Between the two lower plates of a racing quadcopter, 6 mm apart, a rib stands on edge at each side (4,000 a year) to locate the lower plate and to guide and stop the arms as they are pushed in by hand; clamping loads pass through the arms. Along the rib from its middle, the upper plate has slots 2.05 mm wide, 8.96 mm long at 0 and 2.46 mm long at ±17.7, where the rib must hold by itself, and the lower plate has slots of 2.1 x 2.6 mm at ±17.7, all through 2 mm of plate, while the arms' forks, 2.1 mm wide on the same line, start at ±14.8 and have their floors at ±21.25. A strap of 20 x 2.5 mm crosses at the middle, lying on the lower plate, and a 3.5 mm driver must pass upright at ±10, 0.25 mm inboard of the slot line, to screw heads 6 mm across that stand 0.2 mm below the upper plate.

The rib is cut lying on its side from 6 mm carbon plate, so the router sets the 6 mm height that fills the gap, and small offcuts will do. It is routed from both faces.

Three upper tabs, 2.5, 9 and 2.5 mm long, are 0.04 mm longer than their slots and grip when pressed in. The two lower ones have 0.1 mm of play, so the lower plate lifts off. Tabs and ends are milled to 2 mm to suit the slots and forks. Each end is a chamfered nose reaching 21.2 mm, where it meets the fork's floor.

An arch 23 mm wide and 3 mm high passes the strap, with 1 mm lead-ins on both sides. The driver's ways are 4 mm wide and 3.25 mm deep from the outer face. They would cut a 2 mm web through, so the middle stays 6 mm thick and keeps 2.75 x 2.6 mm, less the arch's lead-in, behind each way. The upper edge dips 0.4 mm to clear the screw heads.

CAD program (FreeCAD, mm):

```python
"""Stiffener. Lies on its outer face as it is cut. Pressed into the middle plate, it locates the bottom plate and guides the arms."""

import math

import FreeCAD as App
import Part
from FreeCAD import Vector

PLATE_T = 2
ARM_T = 6
LEAD_IN = 0.3  # on the tips of the tabs
POST_X = 10.25
STACK_PITCH = 20  # standard 20 x 20 board pattern, M3
HEAD_D = 6
KEY_WAY_D = 4  # for a straight driver, through bottom plate and stiffener to each stack screw
WEB_X = POST_X
WEB_H = ARM_T  # clamped between the plates with the arms
WEB_T, WEB_BACK_HALF_L = ARM_T, 14.4  # cut from the arms' sheet; left that thick behind the key ways
END_TAB_Y, END_TAB_L, MID_TAB_L = 17.7, 2.5, 9
TAB_T, TAB_H = 2, PLATE_T  # tabs and ends are milled to this thickness
DIP_R, DIP_DEPTH = 0.8, 0.4  # the shoulders dip beside each tab and under the stack screws' heads
WEB_HALF_L, NOSE_CHAMFER = 21.2, 0.7  # each end is a nose that leads into an arm's fork and stops it
STRAP_L, STRAP_H, STRAP_R, STRAP_LEAD = 23, 3, 1, 1  # arch for a 20 wide battery strap, which slides on the bottom plate
KEY_WAY_Z = WEB_X + TAB_T / 2 - STACK_PITCH / 2  # a stack screw's axis, from the stiffener's outer face
OVER = App.Rotation(Vector(1, 0, 0), 180)


def lines(*points):
    return Part.makePolygon([Vector(x, y, 0) for x, y in points]).Edges


def arc(*points):
    return Part.Arc(*[Vector(x, y, 0) for x, y in points]).toShape()


def flare(width, length, radius, lead):
    """The lead-in to a rounded opening in the face z = 0: it closes upward at 45 degrees."""
    mouth = Part.makeBox(width + 2 * lead, length + 2 * lead, 2 * lead,
                         Vector(-width / 2 - lead, -length / 2 - lead, -lead))
    corners = [e for e in mouth.Edges if abs(e.Vertexes[0].Z - e.Vertexes[-1].Z) > lead]
    mouth = mouth.makeFillet(radius + lead, corners)
    rim = [e for e in mouth.Edges if abs(e.CenterOfMass.z - lead) < 1e-5]
    return mouth.makeChamfer(lead, rim)


def end_tab(edge):
    """An end tab with the dips beside it, on the upper (1) or lower (-1) edge."""
    shoulder, tip = edge * WEB_H / 2, edge * (WEB_H / 2 + TAB_H)
    dip_y = edge * (WEB_H / 2 + DIP_R - DIP_DEPTH)
    dip_bottom = edge * (WEB_H / 2 - DIP_DEPTH)
    dip_half_l = math.sqrt(DIP_R**2 - (DIP_R - DIP_DEPTH)**2)
    x0, x1 = END_TAB_Y - END_TAB_L / 2, END_TAB_Y + END_TAB_L / 2
    return [
        arc((x0 - DIP_R - dip_half_l, shoulder), (x0 - DIP_R, dip_bottom), (x0, dip_y)),
        *lines((x0, dip_y), (x0, tip - edge * LEAD_IN), (x0 + LEAD_IN, tip),
               (x1 - LEAD_IN, tip), (x1, tip - edge * LEAD_IN), (x1, dip_y)),
        arc((x1, dip_y), (x1 + DIP_R, dip_bottom), (x1 + DIP_R + dip_half_l, shoulder)),
    ]


def stiffener_half_outline():
    """Half of a bridge over the strap, with three tabs on its upper edge and one under each foot."""
    shoulder, tip = WEB_H / 2, WEB_H / 2 + TAB_H
    dip_y = WEB_H / 2 + DIP_R - DIP_DEPTH
    dip_bottom = shoulder - DIP_DEPTH
    dip_half_l = math.sqrt(DIP_R**2 - (DIP_R - DIP_DEPTH)**2)
    dip_from, dip_to = MID_TAB_L / 2 + DIP_R, (STACK_PITCH + HEAD_D) / 2
    tab_x = MID_TAB_L / 2
    foot_from = END_TAB_Y - END_TAB_L / 2 - DIP_R - dip_half_l
    foot_to = END_TAB_Y + END_TAB_L / 2 + DIP_R + dip_half_l
    strap_x, strap_y = STRAP_L / 2, STRAP_H - WEB_H / 2
    c = math.sqrt(0.5)
    edges = [
        *lines((0, tip), (tab_x - LEAD_IN, tip), (tab_x, tip - LEAD_IN), (tab_x, dip_y)),
        arc((tab_x, dip_y), (dip_from - DIP_R * c, dip_y - DIP_R * c), (dip_from, dip_bottom)),
        *lines((dip_from, dip_bottom), (dip_to, dip_bottom)),
        arc((dip_to, dip_bottom),
            (dip_to + DIP_R * math.sin(math.radians(30)), dip_y - DIP_R * math.cos(math.radians(30))),
            (dip_to + dip_half_l, shoulder)),
        *lines((dip_to + dip_half_l, shoulder), (foot_from, shoulder)),
        *end_tab(1),
        *lines((foot_to, shoulder), (WEB_HALF_L, shoulder), (WEB_HALF_L, -shoulder), (foot_to, -shoulder)),
        *reversed(end_tab(-1)),
        *lines((foot_from, -shoulder), (strap_x, -shoulder), (strap_x, strap_y - STRAP_R)),
        arc((strap_x, strap_y - STRAP_R),
            (strap_x - STRAP_R + STRAP_R * c, strap_y - STRAP_R + STRAP_R * c),
            (strap_x - STRAP_R, strap_y)),
        *lines((strap_x - STRAP_R, strap_y), (0, strap_y), (0, tip)),
    ]
    return Part.Face(Part.Wire(edges))


def key_way(x):
    r = KEY_WAY_D / 2
    y = -WEB_H
    left, right = Vector(x - r, y, KEY_WAY_Z), Vector(x + r, y, KEY_WAY_Z)
    sides = Part.makePolygon([right, Vector(x + r, y, -KEY_WAY_Z), Vector(x - r, y, -KEY_WAY_Z), left])
    top = Part.Arc(left, Vector(x, y, KEY_WAY_Z + r), right).toShape()
    return Part.Face(Part.Wire([*sides.Edges, top])).extrude(Vector(0, 2 * WEB_H, 0))


half = stiffener_half_outline().extrude(Vector(0, 0, WEB_T))
web = half.fuse(half.mirror(Vector(0, 0, 0), Vector(1, 0, 0))).removeSplitter()

milled = Part.makeBox(2 * WEB_HALF_L, WEB_H + 2 * TAB_H, WEB_T,
                      Vector(-WEB_HALF_L, -WEB_H / 2 - TAB_H, TAB_T))
back = Part.makeBox(2 * WEB_BACK_HALF_L, WEB_H, WEB_T, Vector(-WEB_BACK_HALF_L, -WEB_H / 2, TAB_T))
web = web.cut(milled.cut(back)).removeSplitter()

noses = [e for e in web.Edges
         if abs(abs(e.CenterOfMass.x) - WEB_HALF_L) < 1e-5 and abs(e.Length - WEB_H) < 1e-5]
web = web.makeChamfer(NOSE_CHAMFER, noses)

mouth = flare(STRAP_L, 2 * STRAP_H, STRAP_R, STRAP_LEAD)
for place in (App.Placement(Vector(0, -WEB_H / 2, 0), App.Rotation()),
              App.Placement(Vector(0, -WEB_H / 2, WEB_T), OVER)):
    web = web.cut(mouth.transformed(place.toMatrix()))

for x in (-STACK_PITCH / 2, STACK_PITCH / 2):
    web = web.cut(key_way(x))

result = web.removeSplitter()
Part.show(result)
```
